Design the floor of a wheeled steriliser's cabinet: one per machine, 300 a year. Datum: its underside on the chamber's axis, x right, y rearward. Four corner channels are welded to it: cheeks' inner faces at x ±301.5, 20 mm lips at ±208, outer faces at y −225 and 503.5. M10 castor stems: (±245, −173), (±255, 465). Steam generator: four M6 screws, 110 × 156 apart about (−226, 348). Pumps and condenser: M4 screw pairs along x, 164 apart about (±115, −80), 114 about (−200, 90), 204 about (75, 265). Seven G1/2 fittings leave at the rear, 30 up, at x −186, −140, −95, −50, 0, 75, 150; a cover starts 50 up. An electrics wall is welded on at x 210, and a spring bar at y 170 that pulls up 520 N. Machine and load weigh 160 kg. Water may spill.

The floor ties the four corner channels together and carries everything down to the castors. It is one sheet of 304 stainless, laser-cut and folded, which stands spilt water without paint.

At 4 mm thick it gives an M4 screw 4 / 0.7 = 5.7 turns of thread, so the pumps and condenser need no nuts underneath. On an uneven floor two castors may carry it all, 160 × 9.81 / 2 = 785 N each; side flanges 40 mm high stiffen the sheet beside them. These flanges are 603 mm apart outside, so they lie against the channels' cheeks for welding.

The rear flange is 410 mm wide and leaves 3 mm to each channel's lip. It rises 58 mm, so the cover overlaps it by 8 mm, and has seven 21.5 mm holes for the G1/2 threads. The front edge, 380 mm wide, passes between the lips and folds down 22 mm below the underside.

CAD program (build123d, mm):

```python
"""Pan."""

from build123d import *

HALF = 305
FRONT = -225
REAR = 505
SKIN = 1.5
INSIDE = HALF - SKIN
BACK = REAR - SKIN
JAMB = 208
UPRIGHT_T = 2
JAMB_DEPTH = 20
PAN_Z, PAN_T, PAN_BACK = 70, 4, 58
CASTORS = [(s * x, y) for x, y in ((245, FRONT + 52), (255, REAR - 40)) for s in (-1, 1)]
BORE_R = 200
WALL = 3
SOCKET_L = 22
PORTS = dict(air=55, pressure=75, exhaust=90, safety=108, steam=177.5, gauge=225)  # degrees
STEAM_REACH = 290
ELBOW_H = 14
GEN_PORT = 48
GEN_X, GEN_Y, _ = Vector(BORE_R + WALL + SOCKET_L + ELBOW_H, -STEAM_REACH).rotate(Axis.Z, PORTS["steam"]) + Vector(0, GEN_PORT)
GEN_BOLTS = [(x, y) for x in (-55, 55) for y in (-78, 78)]
EAR = 7
UNITS = {  # length, width, height, place on the pan
    "Compressor": (150, 80, 105, -115, -80), "Vacuum pump": (150, 80, 105, 115, -80), "Feed pump": (100, 50, 60, -200, 90), "Condenser": (190, 46, 84, 75, 265)}
BULKHEADS, BULKHEAD_Z = dict(drain=150, outlet=75, water=0, safety=-50, relief=-95, feed=-140, blowdown=-186), 100
Y = Vector(0, 1, 0)
Z = Vector(0, 0, 1)
CUT = Mode.SUBTRACT


def facing(at, way, x=None):
    """A place whose z axis points that way."""
    return Location(Plane(at, x_dir=x, z_dir=way))


def bore(d, *places, along=Z, length=30):
    """Cuts holes that are centred on the places."""
    with Locations(*[facing(Vector(p), along) for p in places]):
        Cylinder(d / 2, length, mode=CUT)


def folded(t, *corners, inner=1):
    """The section of a sheet that lies left of its outer corners, bent at a radius of so many thicknesses."""
    with BuildSketch() as s:
        with BuildLine():
            FilletPolyline(*corners, radius=(inner + 1) * t)
            offset(amount=t, side=Side.LEFT)
        make_face()
    return s.sketch


PAN_SCREWS = [(x + side * (length / 2 + EAR), y) for length, _, _, x, y in UNITS.values() for side in (1, -1)]

edge, front, back = INSIDE - UPRIGHT_T, FRONT + JAMB_DEPTH, BACK - JAMB_DEPTH
with BuildPart() as p:
    with BuildSketch(Plane.XZ.offset(-back)):
        add(folded(PAN_T, (-edge, 40), (-edge, 0), (edge, 0), (edge, 40)))
    extrude(amount=back - front, dir=-Y)
    with BuildSketch(Plane.YZ):
        add(folded(PAN_T, (0, PAN_T), (front - 2 * PAN_T, PAN_T), (front - 2 * PAN_T, -22)))
    extrude(amount=190, both=True)
    with BuildSketch(Plane.YZ):
        add(folded(PAN_T, (0, 0), (BACK, 0), (BACK, PAN_BACK)))
    extrude(amount=JAMB - 3, both=True)
    bore(21.5, *[(x, BACK, BULKHEAD_Z - PAN_Z) for x in BULKHEADS.values()], along=Y)
    bore(10.5, *CASTORS)
    bore(6.6, *[(GEN_X + x, GEN_Y + y) for x, y in GEN_BOLTS])
    bore(4, *PAN_SCREWS)

result = p.part
```
